- Link between a gripper's crosshead and the crank of one finger; two work side by side on each finger.
- Pins: 8 mm, 182.8 mm apart.
- Room between the 12 mm thick crank and the pin's head or clip: 6.5 mm on each side.
- Neighbour in the same layer: the gripper's frame, on the inner side. Its edge runs 10 mm from the crosshead's pin. With the fingers shut, a rounded corner comes within 7.8 mm of the line through both pins, 144 mm from the crosshead's pin.
- The outer side is free.
- Load: up to 1,650 N in each rod, pushing, when the gripper closes.
- Open to rain and knocks.
- 240 a year.

The rod may push with its full load at any opening, also with the fingers shut, where the frame's corner is closest. A straight strap as wide as its 16 mm ends would touch that corner by 0.2 mm. So I bend the outline outward, with a knee 14 mm off the pin line at 72% of the length.

The knee costs bending. It is 13 mm wide and 6 thick, with a section modulus of 169 mm³. The load gives 1,650 x 14 / 169 = 137 MPa, and 21 more from the push itself. In 7075 that leaves a factor of three, which a finger that gets knocked will use.

Sideways, a strut 6 x 13 mm and 183 long buckles at about 4.9 kN, again three times the load. The 6 mm plate leaves 0.5 mm of play beside the crank.

A flat shape is quickest by laser; only the two pin holes are reamed afterwards, in a jig that holds their distance.

The part in CadQuery (millimetres):

```python
"""Pull rod."""

import math
import cadquery as cq


def polar(radius, angle, centre=(0, 0)):
    return centre[0] + radius * math.cos(math.radians(angle)), centre[1] + radius * math.sin(math.radians(angle))


def bearing_of(a, b):
    """The direction from a to b in degrees."""
    return math.degrees(math.atan2(b[1] - a[1], b[0] - a[0]))


CRANK_PIVOT = (235, 84)
LINK_ANGLE = -4
CRANK_R, CRANK_ANGLE, CROSSHEAD_PIN, ROD_KNEE = 43, 66, (88, 48), (0.72, 14)
STRAP_T = 6
PIN_D = 8
CRANK_PIN = polar(CRANK_R, LINK_ANGLE + CRANK_ANGLE, CRANK_PIVOT)
PULL_ROD_L = math.dist(CROSSHEAD_PIN, CRANK_PIN)


def lozenge(a, ra, b, rb):
    """Two circles and their common tangents."""
    way, lean = bearing_of(a, b), math.degrees(math.acos((ra - rb) / math.dist(a, b)))
    return (
        cq.Workplane("XY")
        .moveTo(*polar(ra, way + lean, a))
        .threePointArc(polar(ra, way + 180, a), polar(ra, way - lean, a))
        .lineTo(*polar(rb, way - lean, b))
        .threePointArc(polar(rb, way, b), polar(rb, way + lean, b))
        .close()
    )


ends, knee = [(0, 0), (PULL_ROD_L, 0)], (ROD_KNEE[0] * PULL_ROD_L, ROD_KNEE[1])

result = (
    lozenge(ends[0], 8, knee, 6.5)
    .extrude(STRAP_T)
    .union(lozenge(knee, 6.5, ends[1], 8).extrude(STRAP_T))
    .faces(">Z")
    .workplane(origin=(0, 0, 0))
    .pushPoints(ends)
    .hole(PIN_D)
)
```
